This is the fixed core of a drone's propeller motor; 720 a year. Datum: the mounting deck on the rotor's axis, z up.

- Deck: a 28 mm pilot bore, 2.6 mm deep, and four M4 screws from below on a 36 mm circle. The deck is closed, and the motor is open to rain, so water must be able to leave.
- Stator: 46 mm bore, from z = 6 to 26, to be bonded on. Its windings start at 29 mm radius and z = 4.
- Bearings: two of 12 x 24 x 6 mm, the lower from z = -2 to 4, the upper from 17.5 to 23.5. A wave spring pushes the lower outer ring up with 65 N, so that ring must slide.
- Above: a rotating hub of 34 mm diameter at z = 26.5. Its nose, 15.5 mm across, reaches down to the upper bearing's inner ring.

The propeller pulls up with 150 N, and the torque peaks at 4.5 N m.

Both bearing seats, the pilot and the stator's seat must share one axis. I turn the part from 6061 bar, with one bore for both bearings, and drill it afterwards.

The bore is 23.99 mm at the upper bearing, for a press fit, and 24.01 mm below, where the other ring slides under its spring. A lip 1.5 mm thick closes the top to 21.5 mm. The propeller's pull and the spring's push go into it through the upper outer ring: (150 + 65) / (π x 24 x 1.5) = 1.9 MPa in shear.

A 52 mm foot, 6 mm thick, carries the stator's lower edge and stays inside the windings. The M4 threads are 10 mm deep and run up into the solid body. Peak torque puts 4.5 / (4 x 0.018) = 63 N on each screw.

Four 7 mm holes between the screws let air and water through. Grooves 4 mm wide and 1.5 mm deep lead the water out under the foot.

The part in CadQuery (millimetres):

```python
"""Motor base."""

import math
import cadquery as cq

TAP_DRILL = {3: 2.5, 4: 3.3, 5: 4.2, 6: 5.0}
EDGE = 0.5  # lead-in chamfers
BEARING_D = 24
BEARING_W = 6
PILOT_D, PILOT_L = 28, 2.5
FOOT_D, FOOT_PCD, FOOT_VENT, FOOT_TAP, FOOT_DRILL = 52, 36, 7, 10, 13
FOOT_DRAIN_W, FOOT_DRAIN_H = 4, 1.5  # lets water out of the vents, over the deck
STATOR_Z = 6
STATOR_BORE = 46
BASE_H, LIP_T, LIP_D = 25, 1.5, 21.5
UPPER_BEARING_Z = BASE_H - LIP_T - BEARING_W
TIGHT_SEAT, SLIDING_SEAT = BEARING_D - 0.01, BEARING_D + 0.01  # M7 for the upper bearing, H7 for the lower one


def polar(radius, angle):
    return radius * math.cos(math.radians(angle)), radius * math.sin(math.radians(angle))


def circle_of(diameter, angles):
    return [polar(diameter / 2, a) for a in angles]


CROSS_ANGLES = (45, 135, 225, 315)
FOOT_SCREWS = circle_of(FOOT_PCD, (0, 90, 180, 270))
FOOT_VENTS = circle_of(FOOT_PCD, CROSS_ANGLES)
BASE_SECTION = [(BEARING_D / 2 + EDGE, -PILOT_L), (PILOT_D / 2 - 0.02 - EDGE, -PILOT_L), (PILOT_D / 2 - 0.02, EDGE - PILOT_L), (PILOT_D / 2 - 0.02, 0),
                (FOOT_D / 2, 0), (FOOT_D / 2, STATOR_Z), (STATOR_BORE / 2 - 0.02, STATOR_Z), (STATOR_BORE / 2 - 0.02, BASE_H - EDGE),
                (STATOR_BORE / 2 - 0.02 - EDGE, BASE_H), (LIP_D / 2, BASE_H), (LIP_D / 2, BASE_H - LIP_T), (TIGHT_SEAT / 2, BASE_H - LIP_T),
                (TIGHT_SEAT / 2, UPPER_BEARING_Z), (SLIDING_SEAT / 2, UPPER_BEARING_Z - EDGE), (SLIDING_SEAT / 2, EDGE - PILOT_L)]

vents = cq.Workplane("XY").pushPoints(FOOT_VENTS).circle(FOOT_VENT / 2).extrude(BASE_H)
drains = (
    cq.Workplane("XY")
    .polarArray(FOOT_PCD / 2 + FOOT_D / 4, CROSS_ANGLES[0], 360, len(FOOT_VENTS))
    .rect(FOOT_D / 2, FOOT_DRAIN_W)
    .extrude(FOOT_DRAIN_H)
)
taps = cq.Workplane("XY").pushPoints(FOOT_SCREWS).circle(2).extrude(FOOT_TAP)
drills = cq.Workplane("XY").pushPoints(FOOT_SCREWS).circle(TAP_DRILL[4] / 2).extrude(FOOT_DRILL)

base = (
    cq.Workplane("XZ")
    .polyline(BASE_SECTION)
    .close()
    .revolve(360, (0, 0, 0), (0, 1, 0))
    .cut(vents)
    .cut(drains)
    .cut(taps)
    .cut(drills)
)

result = base
```
